Design the round backing plate that lies between a toy dinosaur's head and the blue disc on its cheek, and shows as a pale rim round that disc. The head has a flat-bottomed recess 34 mm across with a 4.1 mm hole, 11 mm straight above its centre, through a 1.8 mm wall. The head's side curves in below, so the recess has a floor only from about 2 mm above its centre upward; lower down the plate hangs free beside the jaw. The disc is 28 mm across, with a central peg 3.9 mm thick and 2 mm long. On one side of the head the plate also hides a screw, 13 mm from the centre, so it must come off for repair. Both cheeks should take the same piece: 200,000 a year, for indoor play with no load but fingers.

One piece can serve both cheeks if everything on it lies on its vertical centreline, so the locating peg stands 11 mm straight above the middle. The peg is 3.9 mm thick and 2.5 mm long, and it stops the plate from turning in the 4.1 mm hole.

The plate is 32.5 mm across. That shows a rim of 2.25 mm round the disc and leaves 0.75 mm to the wall of the recess.

It is 2.2 mm thick, so the disc's 2 mm peg ends inside the 4.1 mm central hole and can't hold the plate off its seat. The outer edge is rounded by 0.8 mm.

The back is flat apart from the peg. It covers the screw fully. A peelable adhesive holds it by its upper part alone, on about 300 mm² of the recess's floor. A finger that presses the free lower edge with 20 N, 24 mm below the middle of that area, levers at the adhesive and pulls its top with about 0.8 N/mm², so the adhesive chosen must bear that. The plate is an ABS moulding for a plain two-part mould.

The model, in FreeCAD:

```python
"""Cheek plate."""

import math
import FreeCAD as App
import Part
from FreeCAD import Vector

SEAM = 0.1  # by which the central hole is wider than PEG
DRAFT = math.tan(math.radians(0.7))
PEG = 4
CHEEK_PLATE_D = 32.5
CHEEK_T = 2.2
CHEEK_PEG = 11


def post(at, d, z0, z1):
    """A round boss or core pin, d across at z0, that grows toward z1."""
    high = abs(z1 - z0)
    return Part.makeCone(d / 2, d / 2 + DRAFT * high, high, Vector(*at, z0), Vector(0, 0, z1 - z0))


plate = Part.makeCylinder(CHEEK_PLATE_D / 2, CHEEK_T)
top_edge = [e for e in plate.Edges if e.CenterOfMass.z > CHEEK_T - 0.01]
plate = plate.makeFillet(0.8, top_edge)
plate = plate.fuse(post((0, CHEEK_PEG), PEG - 0.1, -2.5, 0.5)).removeSplitter()
plate = plate.cut(Part.makeCylinder((PEG + SEAM) / 2, CHEEK_T + 2, Vector(0, 0, -1)))

result = plate
Part.show(result)
```
